- Upper deck inside a robot's base. Origin on the floor between the drive wheels, y forward.
- Rests at z = 180 on posts tapped M5: (±72, -175), (±52, 185), (±130, -76).
- Ties two uprights that lean back 6 degrees, inner faces at x = ±220. Each has two M5 threads 38 mm apart, square to its length, about y = -21, z = 199, with a 19 mm cable grommet between them.
- Carries a computer (110 x 84, at y = 18), a lidar (60 across, at y = 165) and two loudspeakers that fire downward at (±108, 135).
- A battery 100 mm wide, from y = -235 to -85, lifts out past it.
- Suspension stops push up at (±124, 0), 250 N each at worst. The M4 stud of each passes up through the plate into a spacer that carries the sensors' hood.
- Three spacers that hold cables hang below it on M4 screws, at (-24, -40), (0, -40) and (34, -40).
- Covers, straps and brackets are screwed down at 18 places that no tool reaches from below.
- 3,000 a year.

One flat sheet can carry all of this if the uprights' ties are bent from it. I use 3 mm 5052-H32, laser cut, because the plate is mostly holes and needs only 3,000 blanks a year.

On each side two fingers 17 mm wide are bent up against the upright. The 22 mm between them lets the grommet through. Because the uprights lean, the fingers' holes sit 2 mm above and 2 mm below the middle height.

A notch 112 mm wide, open to the rear, lets the battery rise with 6 mm to spare on each side. It runs forward to y = -46, which leaves room for the battery's leads.

The 18 places that can't be reached from below get M4 clinch nuts, so what they hold comes off from above. The suspension stops push 76 mm ahead of the posts at y = -76 and 96 mm inboard of the uprights, so their force has a short way to a support. Rows of slots under the loudspeakers let the sound out.

The part in CadQuery (millimetres):

```python
"""Upper plate."""

from math import cos, radians, sin, tan
import cadquery as cq

SIDES = (-1, 1)  # left, right
CLEARANCE = {3: 3.4, 4: 4.5, 5: 5.5, 6: 6.6, 8: 9}  # ISO 273, medium
CLINCH_HOLE = {3: 4.2, 4: 5.4, 5: 6.4}
HATCH_SCREWS = [(s * 106, y) for s in SIDES for y in (-98, -172)]
DECK_SCREWS = [(s * x, y) for s in SIDES for x, y in ((152, -150), (166, -62), (166, 28), (166, 150))]
BULKHEAD_Y = 92
HOOD_SCREWS = [(s * 124, y) for y in (0, 125) for s in SIDES]
LIDAR_Y = 165
LEAN = 6
UPRIGHT_X = 220
RIB_Y = 19
TIE_Z = 199
ARM_X = HOOD_SCREWS[1][0]
CLAMP_L = 44
SHOULDER_L = 10
DAMPER_X = ARM_X + CLAMP_L / 2 + SHOULDER_L / 2
UPPER_Z, UPPER_T, NOTCH_Y = 180, 3, -46
POSTS = [(s * x, y) for x, y in ((72, -175), (52, 185)) for s in SIDES]
TOWER_T = 12
TOWER_Y = -68
TOWER_X = DAMPER_X - 1.5 * SHOULDER_L - TOWER_T / 2
TOWER_TOP_Y = TOWER_Y - 8
POST_TOPS = POSTS + [(s * TOWER_X, TOWER_TOP_Y) for s in SIDES]
TIE_Y = -TIE_Z * tan(radians(LEAN))
BATTERY_W = 100
STRAP_Y = -130
STRAP_SCREWS = [(s * 78, STRAP_Y) for s in SIDES]
BRIDGE_SCREWS = [(s * x, BULKHEAD_Y - 16) for s in SIDES for x in (84, 118)]
UPPER_NUTS = DECK_SCREWS + HATCH_SCREWS + STRAP_SCREWS + BRIDGE_SCREWS
COMPUTER_Y = 18
COMPUTER_SCREWS = [(s * 48, e * 35) for s in SIDES for e in SIDES]
LIDAR_SCREWS = [(s * 17, e * 17) for s in SIDES for e in SIDES]
SPEAKER_X = 108
SPEAKER_Y = 135
SPEAKER_SCREWS = [(s * 34, 0) for s in SIDES]
TIE_BARS = {"computer": (-24, NOTCH_Y + 6), "battery": (0, NOTCH_Y + 6), "head": (34, NOTCH_Y + 6)}  # spacers under the upper plate


def rib_offsets():
    """An upright's two M5 threads as seen from a level piece, about their middle: y, z."""
    return [(e * RIB_Y * cos(radians(LEAN)), e * RIB_Y * sin(radians(LEAN))) for e in SIDES]


def unit_screws():
    """Where M3 screws pass up through the upper plate into computer, lidar and loudspeakers."""
    return ([(x, COMPUTER_Y + y) for x, y in COMPUTER_SCREWS] + [(x, LIDAR_Y + y) for x, y in LIDAR_SCREWS]
            + [(s * SPEAKER_X + x, SPEAKER_Y + y) for s in SIDES for x, y in SPEAKER_SCREWS])


root, finger, notch, top = UPRIGHT_X - 12, 17, BATTERY_W / 2 + 6, TIE_Z + 10
reach = RIB_Y + 9
# corners (x, y) or (x, y, radius)
half = [(0, NOTCH_Y), (notch, NOTCH_Y, 10), (notch, -198, 5), (116, -198, 24), (180, -142, 20), (180, TIE_Y - reach, 8),
        (root, TIE_Y - reach), (root, TIE_Y + reach), (180, TIE_Y + reach, 8), (180, 166, 14), (90, 204, 30), (0, 204)]
holes = {CLEARANCE[5]: POST_TOPS, CLEARANCE[4]: [*HOOD_SCREWS[:2], *TIE_BARS.values()], CLEARANCE[3]: unit_screws(),
         CLINCH_HOLE[4]: UPPER_NUTS}

# fingers bent up at one thickness inside
bend = 2 * UPPER_T
tab = (
    cq.Workplane("XZ", origin=(0, TIE_Y + reach, 0))
    .moveTo(root, UPPER_Z)
    .lineTo(UPRIGHT_X - bend, UPPER_Z)
    .tangentArcPoint((UPRIGHT_X, UPPER_Z + bend), relative=False)
    .lineTo(UPRIGHT_X, top)
    .lineTo(UPRIGHT_X - UPPER_T, top)
    .lineTo(UPRIGHT_X - UPPER_T, UPPER_Z + bend)
    .tangentArcPoint((UPRIGHT_X - bend, UPPER_Z + UPPER_T), relative=False)
    .lineTo(root, UPPER_Z + UPPER_T)
    .close()
    .extrude(finger)
)
tie_holes = (
    cq.Workplane("YZ", origin=(UPRIGHT_X, TIE_Y, TIE_Z))
    .pushPoints(rib_offsets())
    .circle(CLEARANCE[5] / 2)
    .extrude(-2 * UPPER_T)
)

# right half of the sheet, then both
plate = (
    cq.Workplane("XY", origin=(0, 0, UPPER_Z))
    .polyline([corner[:2] for corner in half])
    .close()
    .extrude(UPPER_T)
)
for x, y, radius in (corner for corner in half if len(corner) == 3):
    corner_edge = cq.selectors.NearestToPointSelector((x, y, UPPER_Z + UPPER_T / 2))
    plate = plate.edges("|Z").edges(corner_edge).fillet(radius)
plate = (
    plate.union(tab)
    .union(tab.translate((0, finger - 2 * reach, 0)))
    .cut(tie_holes)
    .mirror("YZ", union=True)
)

# loudspeaker slots and screw holes
plate = (
    plate.pushPoints([(s * SPEAKER_X + 9 * i, SPEAKER_Y) for s in SIDES for i in range(-2, 3)])
    .slot2D(36, 5, 90)
    .cutBlind(UPPER_T)
)
for diameter, points in holes.items():
    plate = plate.pushPoints(points).circle(diameter / 2).cutBlind(UPPER_T)

result = plate
```
